One small stand a year holds a team flag upright on an indoor robot and is turned with the fingers. It is glued on a brass pivot with a flat flange 14 mm across, from which a 5 mm spigot rises 3 mm; the flag is a sheet 1 mm thick, 17 mm long and 11 mm high, held by one short edge with its lower side at least 20 mm above the flange. Below that height the stand must keep within 10 mm of the pivot's axis, because a sloping plow lies behind it, and apart from the flag it carries only an accidental touch.

The fingers need something to grip and the flag needs height, so I draw a disc with a thin staff as one piece. The disc is 19 mm across and 5.5 mm high, which keeps it inside the 10 mm limit and covers the flange. Underneath, a 5.4 mm socket 3.2 mm deep leaves 0.2 mm all round the spigot for glue.

The staff is 4 mm thick and ends 35.8 mm above the flange. Printed upright in filament it would have weak layers across it, so I have it sintered from PA12 powder. A 1 mm fillet blends it into the disc. A groove 1.4 mm wide, cut to the staff's middle over its top 12 mm, takes the flag's edge with room for glue.

It remains an ornament. A 10 N touch at the tip gives 10 × 29 / 6.3 = 46 MPa at the root, about where this nylon yields.

The part in CadQuery (millimetres):

```python
"""Right flag stand."""

import cadquery as cq

PLAY = 0.2
SPIGOT_L = 3
SPIGOT_HOLE = 5.4
DISC_D, DISC_H, DISC_EDGE = 19, 5.5, 1.5
STAFF_D, STAFF_L, STAFF_ROOT, STAFF_BLEND = 4, 33, 2.8, 1  # an ornament: 10 N at its tip bends it for good
FLAG_H = 11
FLAG_T = 1
FLAG_GROOVE = FLAG_T + 0.4

disc = (
    cq.Workplane("XY")
    .circle(DISC_D / 2)
    .extrude(DISC_H)
    .faces(">Z").edges().fillet(DISC_EDGE)
    .faces("<Z").edges().chamfer(DISC_EDGE / 2)
)

staff = cq.Workplane("XY", origin=(0, 0, STAFF_ROOT)).circle(STAFF_D / 2).extrude(STAFF_L)

stand = (
    disc.union(staff)
    .edges("%CIRCLE")
    .filter(lambda e: abs(e.radius() - STAFF_D / 2) < 1e-4)
    .edges("<Z")
    .fillet(STAFF_BLEND)
)

groove = (
    cq.Workplane("XY")
    .box(FLAG_GROOVE, STAFF_D, FLAG_H + 1, centered=(True, False, False))
    .translate((0, -STAFF_D, STAFF_ROOT + STAFF_L - (FLAG_H + 1)))
)
spigot_hole = cq.Workplane("XY").circle(SPIGOT_HOLE / 2).extrude(SPIGOT_L + PLAY)

result = stand.cut(groove).cut(spigot_hole)
```
